Two upturned water troughs in a pool cleaner need a common floor that closes them against 2.1 bar and keeps them in place round a 57 mm suction throat. With x forward, y left and the throat's axis at x = 38, the rear trough covers x = −45 to 20.5 and mainly y = −19 to 20, with an arm to y = 55 at x = −39 to −25 and a bay to y = −31 at x = −19 to −5; the front one covers x = 55.5 to 83 and y = ±13, with an arm to y = 47 at x = 70 to 83, and both have walls of 2.25 mm that stand at z = 36.4. A tube 61.8 mm across, notched to straddle both troughs, stands on the same level round the throat, two 4.2 mm screws at (−46, 28) and (76, −22) enter posts at z = 34, and the tray's floor lies at z = 26.4. From it the throat's own wall, 61.8 mm across at its top, rises to the floor plate's underside at z = 34; under each trough it is cut away over some 20 mm, and a hollow ramp up to the trough's tip closes the throat there. It is out of the sun, in chlorinated water; 40,000 a year.

Pressure tries to bow the floor and peel it off the troughs, so stiffness comes first. Across the rear trough's 34.5 mm span, an 8 mm strip carries 8 × 0.21 = 1.7 N/mm. A flat 2.4 mm plate would see about 33 MPa. Ribs 6 mm deep, every 8 mm underneath, bring that to about 9 MPa and make the strip some 17 times as stiff. They end 1.6 mm above the tray.

ABS cements well and is cheap to mould. The plate needs no slides.

Lips 2.4 mm high stand just inside the trough walls with 0.04 mm for cement. They place the troughs and add a glued face that works in shear, where a butt joint alone would peel. Two arcs of 110° centre the tube in the same way. The plate runs round the throat as one ring, so both troughs keep their distance, and two ears take the screws.

CAD program (CadQuery, mm):

```python
"""Manifold plate."""

import math
import cadquery as cq

WALL = 2.4
DRAFT = math.tan(math.radians(1))
LEAD_IN = 0.4
CLEAR_D = 4.6
BOSS_D = 9
TUBE_X = 38
INLET_D = 57
MANIFOLD_Z = 34
PLENUM_Z = MANIFOLD_Z + WALL
TONGUE_TIP = 17.5
TONGUE_HALF = 13
TONGUE_CORNER = 3.5
TONGUE = [(TONGUE_TIP + TONGUE_CORNER, TONGUE_HALF), (TONGUE_TIP, TONGUE_HALF - TONGUE_CORNER), (TONGUE_TIP, TONGUE_CORNER - TONGUE_HALF),
          (TONGUE_TIP + TONGUE_CORNER, -TONGUE_HALF)]
PLENUM_REAR = -45
ARM_X = (-39, -25)
FRONT_ARM_X, FRONT_ARM_END = (70, 83), 47
PLENUM = [(PLENUM_REAR, -19), (-19, -19), (-19, -31), (-5, -31), (-5, -20), (2, -TONGUE_HALF), *((TUBE_X - x, -y) for x, y in TONGUE),
          (2, TONGUE_HALF), (-4, 19), (ARM_X[1], 19), (ARM_X[1], 55), (ARM_X[0], 55), (ARM_X[0], 20), (PLENUM_REAR, 20)]
FRONT_PLENUM = [(FRONT_ARM_X[1], -TONGUE_HALF), (FRONT_ARM_X[1], FRONT_ARM_END), (FRONT_ARM_X[0], FRONT_ARM_END), (FRONT_ARM_X[0], TONGUE_HALF),
                *((TUBE_X + x, y) for x, y in TONGUE)]
LIP_W, LIP_H, CEMENT = 1.6, 2.4, 0.04  # the plate's lips are cemented inside the troughs
PLATE_RIBS, PLATE_RIB_H = [*((x, 18.5) for x in range(-41, -8, 8)), (-1, 15), (72, 12.5), (79, 12.5)], 6  # x, half length
MANIFOLD_SCREWS = [(-46, 28), (76, -22)]


def shifted(points, inset):
    """The points of an anticlockwise outline moved inward."""
    moved = []
    for k, (x, y) in enumerate(points):
        (px, py), (nx, ny) = points[k - 1], points[(k + 1) % len(points)]
        before, after = math.hypot(x - px, y - py), math.hypot(nx - x, ny - y)
        ax, ay = (py - y) / before, (x - px) / before
        bx, by = (y - ny) / after, (nx - x) / after
        mitre = inset / (1 + ax * bx + ay * by)
        moved.append((x + (ax + bx) * mitre, y + (ay + by) * mitre))
    return moved


def outline(points, inset=0, radius=1):
    """A polygon with rounded corners."""
    corners = shifted(points, inset)
    return cq.Sketch().polygon([*corners, corners[0]]).vertices().fillet(radius)


TROUGH_WALL = WALL - 0.15

base = cq.Workplane("XY", origin=(0, 0, MANIFOLD_Z))
top = cq.Workplane("XY", origin=(0, 0, PLENUM_Z))

plate = (
    base.pushPoints([(TUBE_X, 0)])
    .circle(INLET_D / 2 + WALL + LIP_W + 0.2)
    .extrude(WALL)
    .cut(base.pushPoints([(TUBE_X, 0)]).circle(INLET_D / 2).extrude(WALL))
)
for plan in (PLENUM, FRONT_PLENUM):
    plate = plate.union(base.placeSketch(outline(plan, radius=2)).extrude(WALL))
for (x, y), (root_x, root_y) in zip(MANIFOLD_SCREWS, ((ARM_X[0] + 3, 16), (MANIFOLD_SCREWS[1][0], 2 - TONGUE_HALF))):
    length = math.hypot(root_x - x, root_y - y)
    angle = math.degrees(math.atan2(root_y - y, root_x - x))
    plate = plate.union(
        base.pushPoints([((x + root_x) / 2, (y + root_y) / 2)])
        .slot2D(length + BOSS_D + 2, BOSS_D + 2, angle)
        .extrude(WALL)
    )
plate = plate.cut(base.pushPoints(MANIFOLD_SCREWS).circle(CLEAR_D / 2).extrude(WALL))

for plan in (PLENUM, FRONT_PLENUM):  # lips that locate the troughs and widen their seams
    lip = top.placeSketch(outline(plan, TROUGH_WALL + CEMENT, 1)).extrude(LIP_H, taper=1)
    plate = plate.union(lip.cut(top.placeSketch(outline(plan, TROUGH_WALL + LIP_W, 0.5)).extrude(LIP_H)))

for x, half in PLATE_RIBS:  # ribs keep the plate from bowing under the pressure, which would peel the seams
    rib = (
        cq.Workplane("XY", origin=(x, 0, MANIFOLD_Z))
        .rect(1.8, 2 * half)
        .workplane(offset=-PLATE_RIB_H)
        .rect(1.8 - 2 * PLATE_RIB_H * DRAFT, 2 * (half - PLATE_RIB_H * DRAFT))
        .loft(ruled=True)
    )
    plate = plate.union(rib)

r = INLET_D / 2 + WALL + CEMENT
pilot_lip = [(r, 0), (r + LIP_W, 0), (r + LIP_W - 0.05, LIP_H), (r + LEAD_IN, LIP_H), (r + 0.02, LIP_H - LEAD_IN)]
arc = cq.Workplane("XZ").polyline(pilot_lip).close().revolve(110, (0, 0, 0), (0, 1, 0))
for middle in (90, 270):  # two arcs centre the tube
    plate = plate.union(arc.rotate((0, 0, 0), (0, 0, 1), middle - 110 / 2).translate((TUBE_X, 0, PLENUM_Z)))

result = plate
```
